A plug-in card is fastened to its cage by two screws that must never fall out. Each runs in a sleeve fixed in the front panel. The sleeve passes the screw's clamp to the panel and earths it. Distances are from the panel's front face.

- Panel 2.5 mm thick, with a reamed 4.00 mm hole whose axis is 3.0 mm from the panel's end. Nothing may overhang that end.
- The panel's back must lie flat on the cage rail.
- The rail's M2.5 thread starts 2.5 mm behind the panel's back; engage at least 2 mm.
- Screw: M2.5 x 0.45, 11 mm under the head, of which the first 5.7 mm is a neck of 1.8 mm. Head 5 mm diameter, 2.1 mm high.
- Undone, the screw must be able to draw back flush with the panel's back, and must stay in the sleeve.
- The clamp must not relax over years at up to 50 °C.
- 600 a year.

A clamp that must not relax, and must also conduct, calls for metal: brass C360, turned from bar and nickel plated.

The screw's seat is 3.7 mm in front of the panel. The tip then reaches 11 − 3.7 − 2.5 = 4.8 mm behind it, with 2.3 mm in the rail's thread, 2.0 mm of it at full diameter. To draw back flush, the screw needs 4.8 mm of float. A tapped land 0.9 mm long, two pitches, leaves exactly that on the 5.7 mm neck.

The screw is run in through this land once; afterwards its thread butts on it, and comes out only if it is deliberately unscrewed through the land. Behind it, a 2.6 mm bore guides the thread.

The shank is 4.03 mm for a 0.03 mm press and 2.4 mm long, so it ends 0.1 mm short of the panel's back and can't hold the panel off the rail.

The 7 mm body would overhang the panel's end by 0.5 mm, so flats 5 mm apart bring it inside. A 5.3 mm cup, open across the flats, takes the head between two walls.

The part in build123d (millimetres):

```python
"""Sleeve. A flatted cup on the panel's face, z = 0, that clamps and earths the panel.

The screw is run in through the tapped land, which then traps its neck; the bore behind guides its thread."""

from build123d import *

PANEL_T = 2.5
SEAT_D, PRESS, LEAD_IN = 4, 0.03, 0.2  # the panel's reamed hole; the shank's press in it and lead-in chamfer
THREAD = 2.5
PITCH = 0.45
SLEEVE_D, SLEEVE_AF, SLEEVE_CUP, SLEEVE_GAP = 7, 5, 5.3, 3.4
SLEEVE_H, SLEEVE_FLOOR, SHANK_L = 5, 3.7, PANEL_T - 0.1
SLEEVE_LAND, SLEEVE_BORE, SLEEVE_MOUTH = 2 * PITCH, 2.6, 3
ON_FACE = (Align.CENTER, Align.CENTER, Align.MIN)

with BuildPart() as sleeve:
    with BuildSketch():
        Circle(SLEEVE_D / 2)
        Rectangle(SLEEVE_D, SLEEVE_AF, mode=Mode.INTERSECT)
    extrude(amount=SLEEVE_H)
    with BuildSketch(Plane.XY.offset(SLEEVE_FLOOR)):
        Circle(SLEEVE_CUP / 2)
        Rectangle(SLEEVE_GAP, SLEEVE_D)
    extrude(amount=SLEEVE_H, mode=Mode.SUBTRACT)
    with Locations((0, 0, -SHANK_L)):
        Cylinder((SEAT_D + PRESS) / 2, SHANK_L, align=ON_FACE)
    chamfer(sleeve.edges().sort_by(Axis.Z)[0], LEAD_IN)
    with Locations(Plane(origin=(0, 0, -SHANK_L), z_dir=(0, 0, -1))):
        CounterSinkHole(SLEEVE_BORE / 2, SLEEVE_MOUTH / 2, SHANK_L + SLEEVE_FLOOR - SLEEVE_LAND, 90)
    Hole(THREAD / 2)

result = sleeve.part
```
